Operators change glue syringes many times a shift. This part grips the barrel near its top and lets go again with one hand tool.

Datum: the barrel's axis, at the clamp's lower face; y rearward, in mm.

- Barrels are plastic, 24.8 to 25.2 across, and drop in from above. They must be gripped without being crushed at one point.
- The carrier's front face is at y = 16, 40 wide; M3 screws come through it at x = ±13.5, z = 5, and reach 4 into the clamp.
- The syringe's cap and flange start at z = 21.
- The operator reaches it only from the front.
- A full syringe weighs about 60 g, and its air hose may tug with 10 N. The needle's seat below sets the height.
- The clamp must open by itself, every time.
- 300 a year, one for each machine.

A split ring that closes by bending its own wall needs no loose jaw or pin. The bore is 25.3 mm, so the largest barrel drops in with 0.1 mm to spare, and a chamfer leads it in.

A plain slit on one side would leave a stiff ring. Here the 3.2 mm slit runs on past the bore into a cross slot, which leaves a leaf 1.5 mm thick and 18 mm long at the left edge as a hinge. Closing 0.7 mm at the barrel's axis turns the jaw by 0.7 / 24.25 = 0.029 rad, and the leaf bears 69,000 x 1.5 x 0.029 / (2 x 18) = 83 MPa. 6061-T6 yields near 276 MPa, so it springs open again.

The M4 screw enters from the front at x = 21. Its hole in the jaw is 4.8 mm, so that the jaw can swing. The body is milled 10 mm high and bored before it is slit.

The part in CadQuery (millimetres):

```python
"""Barrel clamp. The slit runs on past the bore into a cross slot, which leaves a long leaf at the left edge; the jaw closes on it by up to 0.7."""

import cadquery as cq

SIDES = (-1, 1)
PITCH = {3: 0.5, 4: 0.7, 5: 0.8, 6: 1.0, 8: 1.25}
LEAD_IN = 0.4
HOLDER_OFF = 16
COLLAR_W = 50
COLLAR_H = 10
COLLAR_SCREW_X = 13.5
PINCH_X = 21
PINCH_SEAT = 9
SLIT = 3.2
COLLAR_BORE, JAW_T, HINGE_T, HINGE_Y, RELIEF_W, PINCH_HOLE = 25.3, 2.5, 1.5, (-6, 12), 4, 4.8  # for a barrel of 24.8 to 25.2


def tap(plane, points, size, depth):
    """A blind thread, drilled three pitches deeper."""
    thread = plane.pushPoints(points).circle(size / 2).extrude(depth)
    drill = plane.pushPoints(points).circle((size - PITCH[size]) / 2).extrude(depth + 3 * PITCH[size])
    return thread.union(drill)


half, front, relief = COLLAR_W / 2, -COLLAR_BORE / 2 - JAW_T, HINGE_T + (RELIEF_W - COLLAR_W) / 2

clamp = (
    cq.Workplane("XY")
    .polyline([(-half, HOLDER_OFF), (-half, -6), (-19, front), (15.8, front), (15.8, -PINCH_SEAT), (half, -PINCH_SEAT), (half, HOLDER_OFF)])
    .close()
    .extrude(COLLAR_H)
    .edges(cq.selectors.NearestToPointSelector((15.8, -PINCH_SEAT, COLLAR_H / 2)))
    .fillet(1.6)
    .faces(">Z")
    .workplane(origin=(0, 0, COLLAR_H))
    .cskHole(COLLAR_BORE, COLLAR_BORE + 2 * LEAD_IN, 90)  # 30 cc barrel
)

slit = cq.Workplane("XY").center((relief + half) / 2, 0).rect(half - relief, SLIT).extrude(COLLAR_H)
window = (
    cq.Workplane("XY")
    .center(relief, sum(HINGE_Y) / 2)
    .rect(RELIEF_W, HINGE_Y[1] - HINGE_Y[0])
    .extrude(COLLAR_H)
    .edges("|Z")
    .fillet(1.8)
)
clamp = clamp.cut(slit).cut(window)

pinch_screw = cq.Workplane("XZ", origin=(PINCH_X, -PINCH_SEAT, COLLAR_H / 2))
clamp = clamp.cut(pinch_screw.circle(PINCH_HOLE / 2).extrude(-PINCH_SEAT))  # ISO 273 coarse, so that the jaw swings clear of the screw
clamp = clamp.cut(pinch_screw.circle(4 / 2).extrude(-(PINCH_SEAT + HOLDER_OFF)))

rear = cq.Workplane("XZ", origin=(0, HOLDER_OFF, COLLAR_H / 2))
clamp = clamp.cut(tap(rear, [(s * COLLAR_SCREW_X, 0) for s in SIDES], 3, 6))

result = clamp
```
